Where the robot's wrist parts from its forearm, two 10 mm shafts meet end to end with 1 mm between them. Both carry the same 20° involute spline, module 0.5 with 18 teeth cut 0.03 mm thin for play, 15 mm long on the forearm's shaft and 12 mm on the wrist's. Design the piece that joins them. It stays on the wrist's shaft; the forearm's shaft must slide in, greased, when a fitter pushes the wrist on without seeing the joint. The drive passes 1.5 N m at most, at up to about 5,100 rpm. Everything sits inside another turning tube, which leaves a space 18.1 mm in diameter and 32 mm long, from 2 mm behind the forearm's spline to 2 mm past the wrist's. 800 a year.

A plain splined sleeve does it. It is 28 mm long, so it covers both splines and the 1 mm gap, and leaves 2 mm at each end of the space. At 14 mm outside it clears the turning tube by 2 mm all round.

The spline runs the whole length, so it can be broached in one pass. Its tooth spaces reach 10.2 mm across, which leaves a 1.9 mm wall. At 1.5 N m that wall sees about 4 MPa in torsion, so wear of the sliding teeth decides the material: 42CrMo4, turned from quenched and tempered bar, with no hardening afterwards that could distort the spline.

The fitter works blind, so both ends have a 1.5 mm chamfer that opens the bore to 11 mm, wider than the tooth spaces. The shaft centres itself there before its teeth have to find theirs. Retaining compound holds the sleeve on the wrist's shaft, and the finish is oil only.

The model, in FreeCAD:

```python
"""Inner sleeve. It lies along z from 280 to 308, over the forearm's spline (280 to 295) and the wrist's (296 to 308)."""

import math
import FreeCAD as App
import Part
from FreeCAD import Vector

LEAD_IN = 0.5
INNER_JOINT = (280, 295, 296, 308)
Z = Vector(0, 0, 1)


def polar(r, angle, z=0):
    return Vector(r * math.cos(math.radians(angle)), r * math.sin(math.radians(angle)), z)


def half_section(outside, inside):
    points = [Vector(r, 0, z) for r, z in outside + inside[::-1]]
    return Part.Face(Part.makePolygon(points + points[:1]))


def tooth_flanks(module, count, z):
    """Root, pitch and tip point of each flank, anticlockwise, of the hole in a hub."""
    pitch, pressure = module * count / 2, math.radians(20)  # 20 degree involute

    def point(rise, tooth, way):
        r = pitch + rise * module
        angle = math.acos(min(1, pitch * math.cos(pressure) / r))
        half = math.pi * module / 2 / (2 * pitch) + math.tan(pressure) - pressure - math.tan(angle) + angle
        return polar(r, 360 * tooth / count + way * math.degrees(half), z)

    return [[point(rise, k, way) for rise in (-0.85, 0, 1.2)[::-way]] for k in range(count) for way in (-1, 1)]


def toothed(module, count, start, end):
    """What the broach takes from a hub."""
    flanks = tooth_flanks(module, count, start)
    edges = []
    for flank, after in zip(flanks, flanks[1:] + flanks[:1]):
        edges.append(Part.Arc(*flank).toShape())
        edges.append(Part.LineSegment(flank[2], after[0]).toShape())
    return Part.Face(Part.Wire(edges)).extrude(Z * (end - start))


d = 10
start, end = INNER_JOINT[0], INNER_JOINT[3]
outer, bore, edge = (d + 4) / 2, (d - 2) / 2, 1.5

outside = [(outer - LEAD_IN, start), (outer, start + LEAD_IN), (outer, end - LEAD_IN), (outer - LEAD_IN, end)]
inside = [(bore + edge, start), (bore, start + edge), (bore, end - edge), (bore + edge, end)]

sleeve = half_section(outside, inside).revolve(Vector(0, 0, 0), Z, 360)
tooth_gaps = toothed(0.5, 2 * d - 2, start, end)

result = sleeve.cut(tooth_gaps).removeSplitter()
Part.show(result)
```
